Crews refill our 10 L spray tank many times a day, in wet gloves. Design the cap.

Heights are from the neck's rim. The neck has an outside thread, M100 × 3, 14 mm long, and a 90 mm bore. A foam ring, 98 by 90 mm and 3 mm thick, lies on the rim and seals when squeezed to 2 mm.

The cap also carries a bought breather in its centre: M10 × 1, with a shoulder 13 mm across that seals on top, and a nut 14 mm across flats below. The eye of a retaining strap, 22 mm across, lies flat round that shoulder. The strap's other end is a ring on the neck, 20 mm below the rim, which the cap must not touch.

The tank tilts and sloshes in flight, and the liquid is crop chemical. 3,000 a year.

Polypropylene resists the chemicals and moulds well, so the cap is one injection moulding. The thread is cut afterwards.

Wet gloves need something to push on. Ten lobes widen the cap to 116 mm over a 3 mm skirt. They are hollow from below, which keeps their walls even and avoids sink marks. The skirt ends 17.6 mm below the rim and so clears the strap's ring by 2.4 mm.

The inside face lies 2 mm above the rim when the cap is home, which is the foam's working thickness. The top is 2.4 mm thick. Over a 90 mm opening that would bow as the foam pushes back, so five spokes run out from the centre.

A boss 26 mm across and 3 mm high gives the breather's shoulder and the strap's eye a flat bed. It is hollow underneath, with room for the nut.

The model, in CadQuery:

```python
"""Filler cap. Lobed screw cap with spokes and a boss for the breather; z = 0 is the neck's rim."""

import cadquery as cq

FILLER_D = 100
FILLER_PITCH = 3
FILLER_THREAD_L = 14
CAP_D, CAP_H, CAP_WALL, CAP_SKIRT, CAP_LOBES = 116, 22, 2.4, 3, 10
SEAL_T = 2


def level(z):
    return cq.Workplane("XY", origin=(0, 0, z))


def turned(profile):
    """Revolves (r, z) points about z."""
    return cq.Workplane("XZ").polyline(profile).close().revolve(360, (0, 0, 0), (0, 1, 0))


def turn(body, angle):
    return body.rotate((0, 0, 0), (0, 0, 1), angle)


RELIEF_LAND = 1  # an inside thread's relief ends this far from the floor
CAP_TOP = SEAL_T + CAP_WALL  # above the neck's rim
CAP_BOSS_D, CAP_BOSS_H, BREATHER_D = 26, 3, 10
threaded = True

r, bore, core, low = CAP_D / 2, FILLER_D / 2, (FILLER_D - FILLER_PITCH) / 2, CAP_TOP - CAP_H
skirt, boss = bore + CAP_SKIRT, CAP_TOP + CAP_BOSS_H

cap = turned([
    (0, boss), (CAP_BOSS_D / 2, boss), (CAP_BOSS_D / 2 + 0.5, CAP_TOP), (45, CAP_TOP), (46, CAP_TOP + 1.5),
    (bore - 0.5, CAP_TOP + 1.5), (skirt, CAP_TOP - 1), (skirt + 0.4, low), (0, low),
])

# grips, cored from below
grip = level(low).polyline([(bore, -13), (r, -7), (r, 7), (bore, 13)]).close().extrude(CAP_H - 3, taper=2)
pocket = (
    level(low)
    .polyline([(skirt, -8.4), (r - 1.9, -6), (r - 1.9, 6), (skirt, 8.4)])
    .close()
    .extrude(CAP_H - 5, taper=1.5)
)
for k in range(CAP_LOBES):
    angle = 360 * (k + 0.5) / CAP_LOBES
    cap = cap.union(turn(grip, angle)).cut(turn(pocket, angle))

cap = cap.cut(turned([
    (0, low), (bore + 0.7, low), (bore + 0.4, 1 - FILLER_THREAD_L), (core - 0.1, 2.5 - FILLER_THREAD_L),
    (core - 0.3, SEAL_T), (CAP_BOSS_D / 2 - 2, SEAL_T), (CAP_BOSS_D / 2 - 2.3, boss - CAP_WALL), (0, boss - CAP_WALL),
]))

# spokes
spoke = level(CAP_TOP).polyline([(12, -2.5), (46.5, -2.5), (46.5, 2.5), (12, 2.5)]).close().extrude(1.2, taper=10)
for k in range(5):
    cap = cap.union(turn(spoke, 72 * k + 90))

cap = cap.cut(level(boss - CAP_WALL).circle((BREATHER_D + 0.5) / 2).extrude(CAP_WALL, taper=2))
if threaded:
    cap = cap.cut(level(low).circle(FILLER_D / 2).extrude(SEAL_T - RELIEF_LAND - low))

result = cap
```
